Each side of a robot's nodding head hangs on an 8 × 16 × 5 mm ball bearing, and your part holds that bearing to the fork arm. Per robot there are two, so 3,000 a year.

Measure outward from the arm's inner face. The arm is 3 mm thick, with a 16 mm reamed hole on the axis and three M3 threads on a 23 mm circle. A shoulder on the turning shaft sits against the bearing's outer side at 9.5 mm, so the bearing lies from 4.5 to 9.5. The inner ring is 10.6 mm across its shoulder and must turn free; the shaft end reaches in to 3.5 mm. A gear's web turns at 17 mm; its screw heads reach in to 14 mm, from 17.7 mm off the axis outward. Fixed screw heads begin 21 mm from the axis.

Expect up to 360 N radially when someone leans on the head at the end of its nod. The two bearings must line up across the fork.

Alignment matters more than strength here, so the part is turned from aluminium with pilot and bearing seat cut in one chucking.

The pilot is 15.97 mm in the arm's 16 mm hole, 0.03 mm of play. It ends 0.5 mm short of the arm's inner face, so it does not stand proud there. The bearing seat is bored to 16 mm H7. Behind it the bore narrows to 13 mm, which leaves a 1.5 mm ledge for the outer ring and keeps clear of the 10.6 mm inner ring.

The body is 30 mm across. Three 3.4 mm holes on the 23 mm circle then have 1.8 mm of metal toward the seat and as much toward the outside, and M3 heads sit fully on the face. The face lies at 11 mm, 1.5 mm beyond the bearing. Screw heads end at 14 mm and pass 3 mm under the gear's web. Over the 16 × 5 mm seat, 360 N is only 4.5 MPa.

CAD program (FreeCAD, mm):

```python
"""Tilt housing."""

import math
import FreeCAD as App
import Part
from FreeCAD import Vector

PLATE = 3
PILOT_PLAY = 0.03  # of a pilot in its reamed seat
TILT_BEARING, TILT_HOUSING, TILT_PILOT, TILT_PCD = (8, 16, 5), (30, 8), 16, 23


def polar(r, angle):
    return r * math.cos(math.radians(angle)), r * math.sin(math.radians(angle))


def circle_of(pcd, count, first=0):
    return [polar(pcd / 2, first + k * 360 / count) for k in range(count)]


def profile(points):
    """Half section (r, z) of a round piece."""
    corners = [Vector(r, 0, z) for r, z in points]
    return Part.Face(Part.makePolygon(corners + corners[:1]))


TILT_HOLES = circle_of(TILT_PCD, 3, 90)


def stepped(steps, lead):
    """Edge of a row of cylinders as (r, z), with a chamfer of that sign at both ends."""
    points = [(d / 2, z) for d, z0, z1 in steps for z in (z0, z1)]
    (r0, z0), (r1, z1) = points[0], points[-1]
    return [(r0 - lead, z0), (r0, z0 + abs(lead)), *points[1:-1], (r1, z1 - abs(lead)), (r1 - lead, z1)]


def turn(outside, inside):
    section = profile(stepped(outside, LEAD) + stepped(inside, -LEAD)[::-1])
    return section.revolve(Vector(0, 0, 0), Vector(0, 0, 1), 360)


LEAD = 0.4
TILT_SEAT = PLATE + 1.5

housing = turn(
    [(TILT_PILOT - PILOT_PLAY, 0.5, PLATE), (TILT_HOUSING[0], PLATE, PLATE + TILT_HOUSING[1])],
    [(13, 0.5, TILT_SEAT), (TILT_BEARING[1], TILT_SEAT, PLATE + TILT_HOUSING[1])],
)
housing = housing.cut([Part.makeCylinder(3.4 / 2, 20, Vector(x, y, 0)) for x, y in TILT_HOLES])

result = housing
Part.show(result)
```
